The belly of a drone's nose has a large hole for a camera turret, and its skin there is only 1.2 thick. We want a cover over the belly that backs up the skin round the hole and takes the scuffs of handling. Positions in mm: x forward from the wing's main tube, z up from the ground.

The belly is a shallow curve between two lower edges. Half width, edge height and lowest point: 65, 198, 163 at x 170; 61, 193, 166 at x 290; 53, 188, 169 at x 345; 33, 183, 174 at x 412.

The hole is 68 round at x 290, with a slot 27 wide running forward to x 329, through which the lens passes. The cover must leave both clear. It sits in a 22 m/s airstream and should add little weight. 80 a year.

The hole takes 68 mm out of a belly 122 mm wide, so what remains beside it is two narrow strips of thin skin. A second skin bonded over them nearly doubles their thickness.

I follow the belly's surface at a distance of 0.15 mm for the glue and make the cover 0.95 mm thick. At about 22,000 mm² that is some 20 g. Sintered PA12 can follow the double curve without a mould and expands with heat much as a plastic body does.

It runs from about x 182 to 394. Its upper edges stop a few millimetres below the body's lower edges, so it never has to wrap round a corner and is simply offered up from below. Its corners are rounded, which leaves no sharp point there to lift. All round, the edge stands square to the belly to within 10°. Cut to an outline seen from the side, with a sloping front, the outer face would run further than the glued face and end in a sharp lip, 1.1 mm off the belly, which airstream and fingers can get under. At the front the lip would be about 0.7 mm long and 60° sharp in the middle, and up to 1.4 mm and 38° some 20 mm to either side; along the upper edges it would be about 0.6 to 1.2 mm long. So I let the walls of the cut lean toward a line at z 232 in the middle of the body, which is close to where lines square to the belly at its upper edges meet. Before the cover is bonded on, the outer corner of its front edge is rubbed round to 0.5 mm with abrasive paper. The turret hole and lens slot are cut to the same size as in the body, so the turret's gap stays as it is.

The model, in build123d:

```python
"""Chin fairing."""

import functools
import math
from bisect import bisect
from build123d import *

ADD, CUT = Mode.ADD, Mode.SUBTRACT
HULL = [(-672, 24, 228, 23, 206, 242, 192), (-640, 28, 231, 25, 202, 248, 187), (-600, 33, 233, 27, 199, 255, 181),
        (-530, 41, 236, 33, 196, 264, 173), (-445, 51, 238, 41, 195, 270, 167), (-350, 62, 238, 50, 195, 275, 163),
        (-250, 71, 238, 57, 196, 280, 163), (-110, 78, 238, 63, 197, 284, 163), (50, 80, 238, 65, 198, 287, 163),
        (170, 80, 237, 65, 198, 289, 163), (240, 79, 234, 64, 197, 289, 164), (290, 76, 226, 61, 193, 285, 166),
        (345, 68, 214, 53, 188, 273, 169), (412, 47, 203, 33, 183, 244, 174), (450, 29, 198, 19, 185, 222, 179),
        (475, 14, 195, 9, 189, 206, 185), (490, 3.5, 194, 3, 192, 196.5, 189.5)]
DOME = 0.66  # how full the back is
BOND = 0.15
TAIL_END = -672
NOSE_JOINT = 412
# The cover's outline: x, and half width at 100 below the line toward which its walls lean
CHIN = [(182, 132), (182.6, 144), (184.3, 156), (187, 164), (190, 167), (285, 146),
        (378, 82), (384.5, 77), (389.5, 70), (393, 58), (394, 46)]
CHIN_T, CHIN_AXIS = 1.1, 232
TURRET_X = 290
YOKE_R = 32
LENS_X = 38
HOOD_D = 25


def block(xs, ys, zs, mode=ADD):
    """A box between the given limits."""
    low = [min(v) for v in (xs, ys, zs)]
    add(Solid.make_box(*(abs(v[1] - v[0]) for v in (xs, ys, zs)), Plane(low)), mode=mode)


def rod(start, end, d, mode=ADD):
    """A round boss or hole from one point to another."""
    way = Vector(end) - Vector(start)
    add(Solid.make_cylinder(d / 2, way.length, Plane(Vector(start), z_dir=way)), mode=mode)


def faired(rows, x):
    """The row at x, on curves through the given rows that never overshoot them."""
    rates = [[(v - u) / (b[0] - a[0]) for u, v in zip(a, b)] for a, b in zip(rows, rows[1:])]
    slopes = [rates[0], *([2 * p * q / (p + q) if p * q > 0 else 0 for p, q in zip(a, b)] for a, b in zip(rates, rates[1:])), rates[-1]]
    k = min(max(bisect([r[0] for r in rows], x) - 1, 0), len(rows) - 2)
    h = rows[k + 1][0] - rows[k][0]
    t = (x - rows[k][0]) / h
    return [(1 + 2 * t) * (1 - t) ** 2 * a + t * (1 - t) ** 2 * h * p + t * t * (3 - 2 * t) * b + t * t * (t - 1) * h * q
            for a, b, p, q in zip(rows[k], rows[k + 1], slopes[k], slopes[k + 1])]


def hull_section(x, inset):
    """A domed back, two flat flanks between the chines, and a shallow belly."""
    _, w, chine, v, bilge, top, belly = faired(HULL, x)
    lean = [math.hypot(1, (b - a) / 2) * inset for a, b in zip(faired(HULL, x - 1), faired(HULL, x + 1))]
    w, v, top, belly, bilge = w - 1.1 * lean[1], v - 0.9 * lean[3], top - lean[5], belly + lean[6], bilge + 0.55 * inset
    crown, keel = chine + (top - chine) * 4 / 3, bilge + (belly - bilge) * 4 / 3
    return Wire([Edge.make_bezier((x, w, chine), (x, DOME * w, crown), (x, -DOME * w, crown), (x, -w, chine)),
                 Edge.make_line((x, -w, chine), (x, -v, bilge)),
                 Edge.make_bezier((x, -v, bilge), (x, -0.62 * v, keel), (x, 0.62 * v, keel), (x, v, bilge)),
                 Edge.make_line((x, v, bilge), (x, w, chine))])


@functools.cache
def hull(inset=0.0, start=TAIL_END, end=NOSE_JOINT, steps=26, past=1):
    """The body from start to end, and so many steps past it."""
    return Solid.make_loft([hull_section(start + (end - start) * k / steps, inset) for k in range(steps + past + 1)])


def leaning_prism(outline):
    """All that lies within an outline on the belly, between walls that stand square to the belly."""
    low = CHIN_AXIS - 100
    return Solid.make_loft([Wire.make_polygon([(x, 0, CHIN_AXIS), (x, -w, low), (x, w, low)]) for x, w in outline], ruled=True)


@functools.cache
def layer(outer, inner):
    """The body's skin between two depths."""
    return hull(outer) - hull(inner)


def turret_opening():
    rod((TURRET_X, 0, 150), (TURRET_X, 0, 185), 2 * YOKE_R + 4, CUT)
    block((TURRET_X, TURRET_X + LENS_X + 1), (-HOOD_D / 2 - 1, HOOD_D / 2 + 1), (150, 185), CUT)  # the lens passes here as the turret goes in


with BuildPart() as chin:
    add(layer(-CHIN_T, -BOND) & leaning_prism(CHIN))  # the front edge's outer corner is rubbed round to 0.5 before bonding
    turret_opening()

result = chin.part
```
